- Lower half of the battery case in a robotic mower. It holds five lithium-ion cells, 235 g together, through knocks and tipping.
- Datum: middle of the underside; x across the cells, y along them, z up, in mm.
- Cells: 18.6 across, 65 long, axes at x = -38, -19, 0, 19, 38 and z = 11.1. Metal strips 0.3 thick lie on their ends.
- A circuit board, 88 x 65, lies above the cells with its underside at z = 20.6.
- A lid of the same plastic closes the case at z = 27 and is welded on.
- Two leads, 2.4 across and 5 apart, leave at the +x end, about y = -12 and z = 23.5.
- The bay allows 101 x 73.
- Dry, sealed bay, warm while charging; the case must not feed a flame.
- 30,000 a year.

A case round lithium cells has to put itself out, so the material is PC-ABS of V0 grade. It is injection moulded, and the lid is welded to it ultrasonically. Two flat faces would weld only in patches, so a ridge runs along the middle of the rim, broken only at the leads' notch. It is 0.4 mm high, 0.8 mm wide at its foot and 0.1 mm at its tip. It melts first, and spreads to a film about 0.1 mm thick under the lid's flat face.

The box is 100 x 71 mm at the foot and opens by 0.6° a side to 100.6 x 71.6 mm at the rim, inside the 101 x 73 mm bay. Walls and floor are 1.8 mm.

Two cross ribs, 1.4 mm thick at y = ±20, are scooped to a radius 0.25 mm larger than the cells'. They keep the 19 mm pitch without a solid cradle, which would sink as it cooled. Narrow pads on the side walls face each cell end, about 0.15 mm from the strips, so a knock cannot slide a cell and tear its welds.

A notch 5.5 mm deep in the rim at the +x end lets both leads out. It is open at the top, so the wired pack drops straight in.

The part in CadQuery (millimetres):

```python
"""Pack tray."""

import math
import cadquery as cq

CELL_D, CELL_L, CELL_PITCH, PACK, PACK_WALL, PACK_H = 18.6, 65, 19, (100, 71), 1.8, 27
CELL_X = [k * CELL_PITCH for k in range(-2, 3)]
CELL_Z = PACK_WALL + CELL_D / 2
PACK_LEAD = (40, -12)
LEAD_PITCH = 5


def tan(degrees):
    return math.tan(math.radians(degrees))


def oblong(length, width, radius, inset, z):
    """A rectangle at height z, drawn in by inset."""
    sketch = cq.Sketch().rect(length - 2 * inset, width - 2 * inset)
    if radius:
        sketch = sketch.vertices().fillet(radius - inset)
    return sketch.moved(cq.Location((0, 0, z)))


def block(length, width, z0, z1, draft, inset=0.0, radius=0):
    """A drafted extrusion that narrows from z0 toward z1."""
    return (
        cq.Workplane("XY")
        .placeSketch(
            oblong(length, width, radius, inset, z0),
            oblong(length, width, radius, inset + abs(z1 - z0) * tan(draft), z1),
        )
        .loft(ruled=True)
    )


STRIP_T = 0.3
RIDGE_W, RIDGE_H = 0.8, 0.4  # melts when the lid is welded on


def make_pack_tray():
    tray = block(*PACK, PACK_H, 0, 0.6, inset=-0.3, radius=3)
    tray = tray.cut(block(*PACK, PACK_H + 1, PACK_WALL, 0.6, inset=PACK_WALL - 0.3, radius=3))

    middle = PACK_WALL / 2 - 0.3  # of the wall, at the rim
    ridge = block(*PACK, PACK_H, PACK_H + RIDGE_H, 41, inset=middle - RIDGE_W / 2, radius=3)
    ridge = ridge.cut(block(*PACK, PACK_H, PACK_H + 1, -41, inset=middle + RIDGE_W / 2, radius=3))  # leaves a tip 0.1 wide
    tray = tray.union(ridge)

    post = block(1.4, 2, 1, CELL_Z + 2, 0.6)
    for x in CELL_X:
        for side in (-1, 1):
            tray = tray.union(post.translate((x, side * (CELL_L / 2 + STRIP_T + 1.05), 0)))

    leads = block(9, LEAD_PITCH + 3, PACK_H - 5.5, PACK_H + 1, -3)
    tray = tray.cut(leads.translate((PACK[0] / 2, PACK_LEAD[1], 0)))  # the leads' way out

    rib = block(PACK[0] - 2, 1.4, 1, CELL_Z - 2, 0.6)
    for x in CELL_X:
        rib = rib.cut(
            cq.Workplane("XZ", origin=(x, 0, CELL_Z + 0.3))
            .circle((CELL_D + 0.5) / 2)
            .extrude(40, both=True)
        )
    for y in (-20, 20):
        tray = tray.union(rib.translate((0, y, 0)))
    return tray


result = make_pack_tray()
```
